This part locks a male coupling half into a polycarbonate socket and lets go under one thumb, with 20 N at most.

Datum: socket face and axis; x runs inward, the thumb presses from above.
- Slot across the socket: x = 3 to 5.5 mm. Within 3 mm of the axis it is 14.8 mm wide above and 16 mm below; beyond that it is open at the sides. The part must stay in it when the coupling is empty.
- Deck behind the slot, 6.7 mm above the axis, with a second stop at x = 10.8 mm.
- Spring on the deck at x = 8.2 mm: 5 mm across, 6.2 mm high when fitted, 5 N there and 4.4 N/mm.
- Male half: 11 mm stem with a 7.8 mm groove from 2.7 to 5.8 mm, led by a cone and a 7.8 mm O-ring that must not be scraped. It should lock by being pushed in.

Irradiated, ethanol-wiped; 20,000 a year.

The thumb pushes down, so the lock should be an eye that rises into the groove from below. The plate is 2.2 mm thick and its eye 11.4 mm wide, centred 1.7 mm above the axis. At rest its lower edge is 4 mm from the axis. It catches 1.5 mm of the stem, yet clears the O-ring by 0.1 mm if the male half enters on the axis; pressing the latch gives 2 mm more.

The pad's skirts stand 2 mm above the deck, so full travel frees the stem with 0.5 mm to spare. The spring then gives 5 + 4.4 x 2 = 14 N. A conical lead-in lets the male half push the plate aside.

The eye's sides spring inward at assembly. Barbs reaching 0.4 mm past the upper slot on each side then hold the part in. Two ribs under the pad locate the spring.

Medical polypropylene slides on polycarbonate and bears ethanol and gamma. The hood's roof thins from 1.7 mm at the plate to about 1 mm at the rear, and plate, hood and ribs all draw along x in a simple mould.

The model, in CadQuery:

```python
"""Thumb latch."""

import cadquery as cq

SLOT_X = 3
SLOT_T = 2.5
SLOT_W = 14.8
DECK_Z = 6.7
FIT = 0.15
STEM_D = 11
GROOVE_D = 7.8
PAD_Z = 14.6
PAD_END = 15.8
LATCH_TRAVEL = 2
LATCH_BARB = 0.4
HOOD_R, HOOD_WALL, HOOD_FALL, HOOD_END_R = 4, 1.5, 0.6, 5.5
SPRING_D = 5
SPRING_LENGTH = 6.2
EYE_D = 11.4
EYE_TOP = 9
CATCH = 1.5
TONGUE_W = 7
TONGUE_Z = -7.5
PLATE_FRONT, PLATE_BACK, PLATE_W = SLOT_X + FIT, SLOT_X + SLOT_T - FIT, SLOT_W - 0.4

half, eye = PLATE_W / 2, EYE_D / 2
centre, skirt_z, ceiling = eye - STEM_D / 2 + CATCH, DECK_Z + LATCH_TRAVEL, DECK_Z + SPRING_LENGTH


def hood(x, top, inside):
    outer = half - (PAD_Z - top) / 4
    inner = half - HOOD_WALL + inside / 2
    roof = ceiling + inside / 2
    r = HOOD_R - HOOD_WALL
    return (
        cq.Workplane("YZ", origin=(x, 0, 0))
        .moveTo(-outer, skirt_z)
        .lineTo(-outer, top - HOOD_R)
        .tangentArcPoint((-outer + HOOD_R, top), relative=False)
        .lineTo(outer - HOOD_R, top)
        .tangentArcPoint((outer, top - HOOD_R), relative=False)
        .lineTo(outer, skirt_z)
        .lineTo(inner, skirt_z)
        .lineTo(inner, roof - r)
        .tangentArcPoint((inner - r, roof), relative=False)
        .lineTo(-inner + r, roof)
        .tangentArcPoint((-inner, roof - r), relative=False)
        .lineTo(-inner, skirt_z)
        .close()
        .val()
    )


# Thumb pad with its skirts, rounded at the rear
pad = cq.Workplane(
    obj=cq.Solid.makeLoft([hood(PLATE_BACK, PAD_Z, 0), hood(PAD_END, PAD_Z - HOOD_FALL, 0.3)])
)
side = (
    cq.Workplane("XY", origin=(0, 0, skirt_z))
    .box(PAD_END, 2 * PLATE_W, PAD_Z, centered=(False, True, False))
    .edges("|Y and >X and <Z")
    .fillet(HOOD_END_R - 1)
)
outline = (
    cq.Workplane("XY")
    .box(2 * PAD_END, PLATE_W + 0.2, 2 * PAD_Z, centered=(True, True, False))
    .edges("|Z")
    .fillet(HOOD_END_R)
)
pad = pad.intersect(side).intersect(outline)

# Plate: its closed eye lies in the plug's groove; the eye's sides spring in, and their barbs keep the latch in the socket
front = cq.Workplane("YZ", origin=(PLATE_FRONT, 0, 0))
thickness = PLATE_BACK - PLATE_FRONT
plate = (
    front.center(0, (centre + PAD_Z) / 2)
    .rect(PLATE_W, PAD_Z - centre)
    .extrude(thickness)
    .edges("|X and >Z")
    .fillet(HOOD_R)
)
ring = front.center(0, centre).circle(half).extrude(thickness)
# The tongue bears on the slot's wall when the plug is pulled
tongue = (
    front.center(0, TONGUE_Z + half / 2)
    .rect(TONGUE_W, half)
    .extrude(thickness)
    .edges("|X")
    .fillet(1.5)
)
hook = SLOT_W / 2 + LATCH_BARB
barbs = (
    front.polyline(
        [(-hook, 0), (-hook, -0.5), (2 - half, -3.2), (half - 2, -3.2), (hook, -0.5), (hook, 0)]
    )
    .close()
    .extrude(thickness)
)
opening = (
    front.center(0, (centre + EYE_TOP) / 2)
    .rect(EYE_D, EYE_TOP - centre)
    .extrude(thickness)
    .edges("|X and >Z")
    .fillet(2.5)
    .union(front.center(0, centre).circle(eye).extrude(thickness))
)
plate = plate.union(ring).union(tongue).union(barbs).cut(opening)

# Lead-in for the plug's cone
lead_in = (
    cq.Workplane("XZ")
    .polyline(
        [
            (PLATE_FRONT, 0),
            (PLATE_FRONT, GROOVE_D / 2 + 0.7),
            (PLATE_FRONT + 1.6, GROOVE_D / 2),
            (PLATE_FRONT + 1.6, 0),
        ]
    )
    .close()
    .revolve(360, (0, 0, 0), (1, 0, 0))
)
plate = plate.cut(lead_in)

# Two ribs, between which the spring's top sits
ribs = (
    cq.Workplane("YZ", origin=(PLATE_BACK, 0, 0))
    .pushPoints([(s * (SPRING_D / 2 + 0.6), ceiling - 0.3) for s in (1, -1)])
    .rect(1, 1.6)
    .extrude(SPRING_D + 1, taper=1)
)

result = pad.union(plate).union(ribs)
```
